Design the plain support for one end of a 40 mm pin that joins a quick coupler to an excavator's arm or link. Two per unit, so 2,000 a year.

Measure from the coupler's middle plane. The arm is 140 mm wide, its side at 70 mm, and should have about 0.5 mm of play on this side. The support is carried by a steel plate that occupies 84 to 100 mm and can be cut to suit; the plate's ear is rounded about the pin's centre, to 41 mm at one of the two supports and 44 mm at the other. The pin ends at 117 mm and should stay visible.

The pin does not turn in the support. It brings up to 75 kN, with shocks, in mud. The arm's position between its two supports must not depend on how thick the plate happens to be.

The arm's play must not follow the plate's thickness, so the support is a sleeve that passes right through the plate. A jig sets its inner face at 70.5 mm before it is welded on both sides.

It is turned from S355 tube, 62 mm across and 43.5 mm long. The outer face comes to 114 mm, so 3 mm of pin shows. It stands 13.5 mm proud inside and 14 mm outside, which leaves room for a fillet weld on each face of the plate.

The wall is 11 mm. Bearing pressure is 75,000 / (40 × 42.5) = 44 MPa, low for a pin that does not turn. The 40 mm bore is left with stock and reamed in line after welding, because the weld pulls it. Both ends have 0.5 mm chamfers.

CAD program (CadQuery, mm):

```python
"""Boss. z = 0 is its inner face, 70.5 mm from the coupler's middle plane; z points outward."""

import cadquery as cq

PIN_D = 40
ARM_W = 140
ARM_PLAY = 1
EDGE = 0.5
PLATE, INSIDE = 16, 104
CHEEK_Y = INSIDE / 2
OUTER_Y = CHEEK_Y + 3 * PLATE
BOSS_D = 62
BOSS_Y = (ARM_W + ARM_PLAY) / 2
BOSS_PROUD = 14
BOSS_L = OUTER_Y + BOSS_PROUD - BOSS_Y
length = BOSS_L

boss = (
    cq.Workplane("XY")
    .circle(BOSS_D / 2)
    .circle(PIN_D / 2)
    .extrude(length)
    .edges("%CIRCLE")
    .chamfer(EDGE)
)

result = boss
```
